A touchscreen on a laboratory instrument needs a frame that holds it and closes the gap to the deck. x is from the frame's middle, y from the case front, z from the bench.
- Deck surface: rises at 25° from y 0, z 154.5 to z 240, then level. Free room on it: x −152 to 159, y 0 to 333. The deck is 3 mm thick and open under the screen, 238 × 146 mm; slots 9.5 mm wide let posts through at x ±100 (y 15 to 176) and x ±130 (y 54 to 65).
- Screen: 235 × 143 mm glass, picture within 223 × 126, centred at y 92.8, z 204.0 and tilted 27°. A seal 1.4 mm thick lies on the glass.
- Screen brackets bolt on from below with M3 at (±100, 21, 157.6) and (±100, 171, 226.8).
- The deck is gripped by M3 screws from below at (±130, 255) and by spring clips screwed on at (±130, 60, 172.7).
- A palm presses the middle of the screen with 100 N, about 25 N a bracket screw.
- It is seen first and wiped daily; spills must not get under it.
- 300 a year.

The face tilts 27 degrees on a deck that slopes 25, turns over a ridge and has round corners. Bent sheet can't follow that, so this part earns a mould. Flame-retardant ABS takes a fine texture well and suits a visible face.

The frame is 285 × 267 mm in plan with R20 corners and a 2.5 mm wall. Its rim is cut to the deck's own profile, ridge included, so it can be bedded on sealant all round. The window is 226 × 130.8 mm, which leaves 1.5 mm at the picture's sides. It is drawn 1 mm above the tilted face and cut straight down, as the mould opens, so by the face's underside it has drifted 1.8 mm down the slope. With a plain 129 mm window the upper edge would hide 0.3 mm of the picture. So that edge stands 1.8 mm further up the slope: 1.5 mm is left above the picture and 2.0 mm below. The sides have 0.5 degrees of draft. Outer edges are R1, and the inside corner is R1.25 to ease the stress where rim meets face.

Eight posts, 8 mm across, reach down for brackets, clips and deck screws. Each has a 4 mm seat, 6 mm deep, for an M3 insert. Above that it is cored nearly to the face, which avoids a solid lump. The ring that is left still meets the 2.5 mm face 2.1 to 2.4 mm thick, and above about 1.5 mm sinks show on a gloss. The mould's draft lets a post only thicken toward the face, so the ring can't be thinned there. Instead the mould gives the face a fine spark-eroded texture, not a polish, to break up the shine that shows a sink. At 25 N the 2 mm post wall sees under 1 MPa; the frame as a whole has far less in hand.

CAD program (FreeCAD, mm):

```python
"""Bezel."""

import FreeCAD as App
import Part
from FreeCAD import Vector
from math import radians, sin, tan

DEPTH = 333
UNDER_Z, CHIN_Z, FRONT_Z, TOP_Z = 10, 52, 154.5, 240
SLOPE = 25
RIDGE_R = 15
ROUND_R = 25
ABS_T = 3
M3_INSERT = 4
RIDGE_Y = (TOP_Z - FRONT_Z) / tan(radians(SLOPE))
DECK = App.Placement(Vector(0, 0, FRONT_Z), App.Rotation(Vector(1, 0, 0), SLOPE))
SIDES = (-1, 1)
BEZEL_W = 285
BEZEL_FRONT = 11
BEZEL_REAR = 278
BEZEL_R = 20
BEZEL_T = 2.5
BEZEL_SLOPE, BEZEL_RIDGE_Z, BEZEL_REAR_Z, BEZEL_DRAFT, BEZEL_EDGE = 27, 254, 249.5, 0.5, 1
BEZEL_COVE = BEZEL_T / 2  # inside, where the rim meets the face
SCREEN = App.Placement(Vector(0, 91, 207.5), App.Rotation(Vector(1, 0, 0), BEZEL_SLOPE))  # middle of the window, on the bezel's face
WINDOW = (226, 129)  # before bezel_window() raises its upper edge
DISPLAY_T = 12
DISPLAY_HOLES = (200, 100)
GASKET_SQUEEZED = 1.4
BRACKET_BENDS = (28, 164)
BRACKET_EAR = 7
BEZEL_BOSS_X, BEZEL_CLIP_Y, BEZEL_SCREW_Y = 130, 60, 255
CLIP_DROP = 6.5
INSERT_BOSS = 8
INSERT_L = 6
DRAFT = 1


def offset(plane, distance):
    """The plane moved along its normal."""
    return plane * App.Placement(Vector(0, 0, distance), App.Rotation())


def level(plane, y):
    """Height of a sloping plane at y."""
    y_dir = plane.Rotation.multVec(Vector(0, 1, 0))
    return plane.Base.z + (y - plane.Base.y) * y_dir.z / y_dir.y


def outline(corners, radii, inset=0):
    """Closed wire round a convex polygon with rounded corners, drawn in by inset."""
    bends = []
    for i, (corner, radius) in enumerate(zip(corners, radii)):
        back = (corners[i - 1] - corner).normalize()
        ahead = (corners[(i + 1) % len(corners)] - corner).normalize()
        inward = (back + ahead).normalize()
        half = back.getAngle(ahead) / 2
        corner = corner + inward * (inset / sin(half))
        radius = max(radius - inset, 0)
        reach = radius / tan(half)
        bends.append((radius, corner + back * reach, corner + inward * (radius / sin(half) - radius), corner + ahead * reach))
    edges = []
    for i, (radius, start, middle, end) in enumerate(bends):
        if radius > 0:
            edges.append(Part.Arc(start, middle, end).toShape())
        edges.append(Part.LineSegment(end, bends[(i + 1) % len(bends)][1]).toShape())
    return Part.Wire(edges)


def across(points, radii, inset=0):
    """Solid with a side profile of (y, z) points, BEZEL_W to each side."""
    side = outline([Vector(-BEZEL_W, y, z) for y, z in points], radii, inset)
    return Part.Face(side).extrude(Vector(2 * BEZEL_W, 0, 0))


def bosses(places, outside, bore, seat, roof):
    """Screw bosses that rise from (x, y, z) to a wall whose underside is at roof(y); only the seat at the mouth has no draft."""
    posts = []
    for x, y, z in places:
        height = roof(y) - z + outside / 2
        post = Part.makeCone(outside / 2, outside / 2 + height * tan(radians(DRAFT / 2)), height, Vector(x, y, z))
        mouth = Part.makeCylinder(bore / 2, seat, Vector(x, y, z))
        depth = roof(y) - z - seat - 0.3
        hole = Part.makeCone(bore / 2, bore / 2 - depth * tan(radians(DRAFT)), depth, Vector(x, y, z + seat))
        posts.append(post.cut(mouth).cut(hole))
    return Part.makeCompound(posts)


DISPLAY_BACK = offset(SCREEN, -BEZEL_T - GASKET_SQUEEZED - DISPLAY_T)
DECK_LINE = [(DEPTH, TOP_Z), (RIDGE_Y, TOP_Z), (-5, level(DECK, -5))]
BASE_LINE = [(-5, CHIN_Z + 5), (CHIN_Z - UNDER_Z, UNDER_Z), (DEPTH, UNDER_Z)]
UNDER_DECK = offset(DECK, -ABS_T)
BRACKET_BOSSES = [(side * DISPLAY_HOLES[0] / 2, y + way * BRACKET_EAR, level(DISPLAY_BACK, y)) for side in SIDES for y, way in zip(BRACKET_BENDS, SIDES)]
BEZEL_CLIPS = [(side * BEZEL_BOSS_X, BEZEL_CLIP_Y, level(UNDER_DECK, BEZEL_CLIP_Y) - CLIP_DROP) for side in SIDES]
BEZEL_SCREWS = [(side * BEZEL_BOSS_X, BEZEL_SCREW_Y, TOP_Z) for side in SIDES]


def case_body():
    return across(DECK_LINE + BASE_LINE, [ROUND_R, RIDGE_R, 0, 0, ROUND_R, ROUND_R])


def bezel_rim(z, inset):
    """Outline of the bezel from above, at height z."""
    corners = [
        Vector(-BEZEL_W / 2, BEZEL_FRONT, z),
        Vector(BEZEL_W / 2, BEZEL_FRONT, z),
        Vector(BEZEL_W / 2, BEZEL_REAR, z),
        Vector(-BEZEL_W / 2, BEZEL_REAR, z),
    ]
    return outline(corners, [BEZEL_R] * 4, inset)


def bezel_body(inset=0):
    """The bezel as a solid, or the room inside it; it reaches down through the deck."""
    ridge = (SCREEN.Base.y + (BEZEL_RIDGE_Z - SCREEN.Base.z) / tan(radians(BEZEL_SLOPE)), BEZEL_RIDGE_Z)
    side = [(0, CHIN_Z), (BEZEL_REAR + 10, CHIN_Z), (BEZEL_REAR + 10, BEZEL_REAR_Z), ridge, (0, level(SCREEN, 0))]
    body = across(side, [0, 0, 0, 2 * RIDGE_R, 0], inset)
    drawn_in = inset + TOP_Z * tan(radians(BEZEL_DRAFT))
    walls = Part.makeLoft([bezel_rim(FRONT_Z, inset), bezel_rim(FRONT_Z + TOP_Z, drawn_in)], True, True)
    body = body.common(walls).Solids[0]
    # the rim of the face, without the two lines across it beside the ridge
    rim = [
        e
        for e in body.Edges
        if e.BoundBox.ZMin > FRONT_Z + 1
        and not (abs(e.CenterOfMass.x) < 1 and abs(e.CenterOfMass.y - ridge[0]) < 2 * RIDGE_R)
    ]
    return body.makeFillet(BEZEL_COVE if inset else BEZEL_EDGE, rim)


def bezel_window():
    plane = offset(SCREEN, 1)
    x, y = WINDOW[0] / 2, WINDOW[1] / 2
    drift = (BEZEL_T + 1) * tan(radians(BEZEL_SLOPE))  # down the slope, as the cut goes straight down to the face's underside
    corners = [plane.multVec(Vector(*p)) for p in [(-x, -y, 0), (x, -y, 0), (x, y + drift, 0), (-x, y + drift, 0), (-x, -y, 0)]]
    return Part.Face(Part.makePolygon(corners)).extrude(Vector(0, 0, -(BEZEL_T + 3)))


def roof(y):
    return min(level(offset(SCREEN, -BEZEL_T), y), BEZEL_REAR_Z - 1.5)


bezel = bezel_body().cut(bezel_body(BEZEL_T)).cut(bezel_window())
bezel = bezel.cut(case_body())
# the face is spark-eroded in the mould, not polished: sinks over the posts would show on a gloss
posts = bosses(BRACKET_BOSSES + BEZEL_CLIPS + BEZEL_SCREWS, INSERT_BOSS, M3_INSERT, INSERT_L, roof)
bezel = bezel.fuse(posts.common(bezel_body(BEZEL_T / 2))).removeSplitter()

result = bezel
Part.show(result)
```
